A 70 mm hose brings air and signals to a robot's tool, and its end has to be held beside the tool changer so that it turns with the tool. Measured outward from the axis of the last joint, the changer's side module offers a flat top from 106 to 150 mm, 72 mm wide, with two M8 threads at 130 mm, 22 mm to either side of the centre line. The changer's round body reaches out to 106 mm and must stay clear. The hose clamp hangs below, centred at 250 mm, with a foot of 84 × 40 mm and two screw holes 56 mm apart along the arm. The hose runs along the arm there, its middle 62 mm below the foot's upper face. A return spring pulls on the hose with 150 N; allow 300 N for swings. Oil mist is usual. 1,500 a year are wanted.

Module top and clamp foot are parallel, so a flat plate joins them without a bend. It starts at 110, 4 clear of the changer's body, and ends at 296, just past the clamp's foot. It tapers from 80 wide at the module to 48 at the tip, as the bending load falls.

The plate is 8 thick. The hose pulls 120 mm out from the module's screws and 66 mm below the middle of the plate's thickness, so a slanting pull has a lever of up to 137 mm. There 300 N give 41 Nm on a net section of 58 × 8: 66 MPa, low for 6061-T6. The clamp's middle then gives way by about 1.1 mm. Aluminium keeps the weight down at the far end of the robot, where every gram counts as payload.

Four 9 mm holes take M8 screws. Outline and holes are cut by laser; tumbling rounds the edges near the hose, and powder coat finishes it.

The part in OpenSCAD (millimetres):

```openscad
// Hose arm.

$fn = 96;

eps = 0.01;

CLEAR_8 = 9;  // clearance hole for M8

CLAMP_PITCH = 56;

THICK_SHEET = 8;
HOSE_END_X = 250;

ROOT_X = 110;
ROOT_HALF_WIDTH = 40;
ROOT_R = 6;
TIP_X = HOSE_END_X + 46;
TIP_HALF_WIDTH = 24;
TIP_R = 8;
TAPER = atan2(ROOT_HALF_WIDTH - TIP_HALF_WIDTH, TIP_X - ROOT_X);

HOSE_ARM_SCREWS = [for (side = [1, -1]) [130, side * 22]];

function clamp_spots(x, y) = [for (side = [1, -1]) [x + side * CLAMP_PITCH / 2, y]];

// A pair of corner discs that touch the tapered sides.
module corner_pair(x, r) {
    y = ROOT_HALF_WIDTH - (x - ROOT_X) * tan(TAPER) - r / cos(TAPER);
    for (side = [1, -1])
        translate([x, side * y])
            circle(r);
}

module outline() {
    hull() {
        corner_pair(ROOT_X + ROOT_R, ROOT_R);
        corner_pair(TIP_X - TIP_R, TIP_R);
    }
}

difference() {
    linear_extrude(THICK_SHEET)
        outline();
    for (spot = concat(HOSE_ARM_SCREWS, clamp_spots(HOSE_END_X, 0)))
        translate([spot[0], spot[1], -eps])
            cylinder(d = CLEAR_8, h = THICK_SHEET + 2 * eps);
}
```
